The piston of our air cylinder is aluminium and mustn't touch its anodised 25 H9 bore. Two of these parts carry it, 108 mm apart.

Each sits on a 21 mm hub, 8.5 mm long, between the piston body and a 24.2 mm flange, and is slipped on from the end before assembly. When the piston brakes, its off-centre load presses each one against the bore with about 200 N. Speed reaches 3 m/s. The bore is greased once, at assembly, and never again. Part of the bore's wall is a soft sealing band, which must not be cut or scraped. Between the two rings the band is led inward through the piston; where it comes back, at each end of the body, it still stands 0.3 mm inside the bore. Temperatures run from -10 to 60 °C. Yearly need: 6,000.

With one greasing for life, the material itself has to slide well, so I use acetal. The ring is turned from tube in one chucking; bore and running face come out concentric, and the piston stays centred.

The outside is 24.8 mm, which leaves 0.1 mm all round in the bore. The inside is 21.1 mm, loose on the 21 mm hub, and the 8 mm length leaves 0.5 mm endways. Hub, body and flange shut it in, so it needs no split and no fixing.

A groove 1.5 mm wide and 0.5 mm deep round the middle stores grease. With the chamfers off too, 5.9 mm of width still bears: 200 N over 24.8 x 5.9 mm is 1.4 MPa, which is light for acetal. Both outer edges have a 0.3 mm chamfer, the rear one cut before parting off. Toward the body the band comes back 0.2 mm inside the ring's running face, so a square edge would scrape it; the chamfer starts 0.1 mm further in than the band and leads it out to the wall. Both ends are alike, so the ring can go on either way round.

The model, in build123d:

```python
"""Wear ring."""

from build123d import *

WEAR_D, WEAR_BORE, WEAR_L, WEAR_GROOVE = 24.8, 21.1, 8, (1.5, 0.5)  # the groove stores grease; bore, band and slot are greased for life


def outline(corners, mode=Mode.ADD):
    """A polygon through (x, y) or (x, y, corner radius), in the open sketch."""
    with BuildSketch(mode=Mode.PRIVATE) as shape:
        with BuildLine():
            Polyline([c[:2] for c in corners], close=True)
        make_face()
        for x, y, radius in (c for c in corners if len(c) > 2):
            fillet(shape.vertices().sort_by_distance((x, y, 0))[0], radius)
    face = shape.sketch.face()
    add(face if face.normal_at().Z > 0 else -face, mode=mode)


def turned(profile):
    """A body of revolution about z through (radius, z)."""
    with BuildSketch(Plane.XZ) as section:
        outline(profile)
    revolve(section.sketch, Axis.Z)


outer, (width, depth) = WEAR_D / 2, WEAR_GROOVE
low, high = (WEAR_L - width) / 2, (WEAR_L + width) / 2
with BuildPart() as ring:
    # the chamfer at z = 0, toward the body, leads the sealing band back to the wall
    turned([(WEAR_BORE / 2, 0), (outer - 0.3, 0), (outer, 0.3), (outer, low), (outer - depth, low), (outer - depth, high), (outer, high), (outer, WEAR_L - 0.3),
            (outer - 0.3, WEAR_L), (WEAR_BORE / 2, WEAR_L)])

result = ring.part
```
